A caged propeller needs a closed wall around it, to guide the air and keep fingers out. Two flat metal rims and four posts already carry the loads.

Heights are from the lower rim's top face:
- The lower rim is 91 mm across and 1 mm thick, and lies on the craft's arm.
- The upper rim's underside is at 25 mm. It is 91 mm across and 1 mm thick, with four slots of 7.5 x 1.6 mm at radius 43.2, every 90 degrees, long side along the rim.
- The posts, 3.5 mm thick, stand inside the wall on an 86 mm circle, midway between the slots.
- The next duct's axis is 94.45 mm away, with an equal wall.
- The wall must not rattle or turn, and must go on from above without tools.
- Lowest mass; 2,000 a year.

At 2,000 a year a small mould pays. Polypropylene is light and bends when knocked, and since the posts carry the load, 0.7 mm of wall will do. It tapers by 0.6 degrees to leave the mould, and at its top still clears the posts by 0.05 mm.

The foot has a skirt that slips over the lower rim with 0.05 mm of play and centres the wall. It hangs down 0.8 mm, so it stays clear of the arm. A narrow ledge inside it rests on the rim.

At the top, four tabs enter the upper rim's slots and stop the wall from turning. The wall itself is 24.9 mm high, 0.1 mm short of the gap, so it never holds the upper rim off its posts. Beside each tab a small conical pip stands 0.14 mm too high. The upper rim crushes it and so presses the wall on its seat.

The part in OpenSCAD (millimetres):

```openscad
// Duct wall.

$fn = 96;

POST_L = 25;
CAGE_D = 91;
RIM_W = 1.7;
RIM_SLOT = [7.5, 1.6];
RIM_SLOT_R = 43.2;
WALL_T = 0.7;
WALL_DRAFT = 0.6;
WALL_H = POST_L - 0.1;
// the wall's foot goes over the lower rim
SKIRT_H = 0.8;
SKIRT_PLAY = 0.05;
SKIRT_LEAD_IN = 0.3;
// four tabs stand in the upper rim's slots
TAB_H = 0.8;
TAB_PLAY = 0.1;
// a crush pip beside each tab stands above the posts, so the upper rim presses the wall on its seat
PIP_D = 1.2;
PIP_R = 44.7;
NIP = 0.14;

WALL_FN = 360;
eps = 0.01;

// The wall's outer radius at its foot and at its top.
foot = CAGE_D / 2 + WALL_H * tan(WALL_DRAFT);
top = CAGE_D / 2;

bore = CAGE_D / 2 + SKIRT_PLAY;
skirt = bore + WALL_T;
tab = [for (size = RIM_SLOT) size - 2 * TAB_PLAY];

// The wall's inner face from the skirt's mouth up, as [radius, height above the lower rim].
wall_inside = [
    [bore + SKIRT_LEAD_IN, -SKIRT_H],
    [bore, SKIRT_LEAD_IN - SKIRT_H],
    [bore, 0],
    [foot - WALL_T, 0],
    [top - WALL_T, WALL_H]
];

module shell() {
    rotate_extrude($fn = WALL_FN)
        polygon(concat(wall_inside, [
            [top, WALL_H],
            [foot, SKIRT_H],
            [skirt, SKIRT_LEAD_IN],
            [skirt, -SKIRT_H]
        ]));
}

// Joins the tabs to the wall, flush with its top.
module ledges() {
    translate([0, 0, WALL_H - WALL_T])
        linear_extrude(WALL_T)
            intersection() {
                for (a = [0:90:270])
                    rotate(a)
                        translate([RIM_SLOT_R, -tab[0] / 2])
                            square([2 * RIM_W, tab[0]]);
                circle(top - WALL_T / 2, $fn = WALL_FN);
            }
}

// A round-ended tab from the ledge's underside up, chamfered at its top.
module rim_tab() {
    h = POST_L + TAB_H - WALL_H + WALL_T;
    r = tab[1] / 2;
    translate([RIM_SLOT_R, 0, WALL_H - WALL_T])
        hull()
            for (side = [-1, 1])
                translate([0, side * (tab[0] / 2 - r), 0]) {
                    cylinder(h = h - SKIRT_LEAD_IN, r = r);
                    cylinder(h = h, r = r - SKIRT_LEAD_IN);
                }
}

module pip() {
    h = POST_L + NIP - WALL_H;
    translate([PIP_R, 0, WALL_H - eps])
        cylinder(h = h + eps, r1 = PIP_D / 2 * (h + eps) / h, r2 = 0);
}

union() {
    shell();
    ledges();
    for (a = [0:90:270])
        rotate(a) {
            pip();
            rim_tab();
        }
}
```
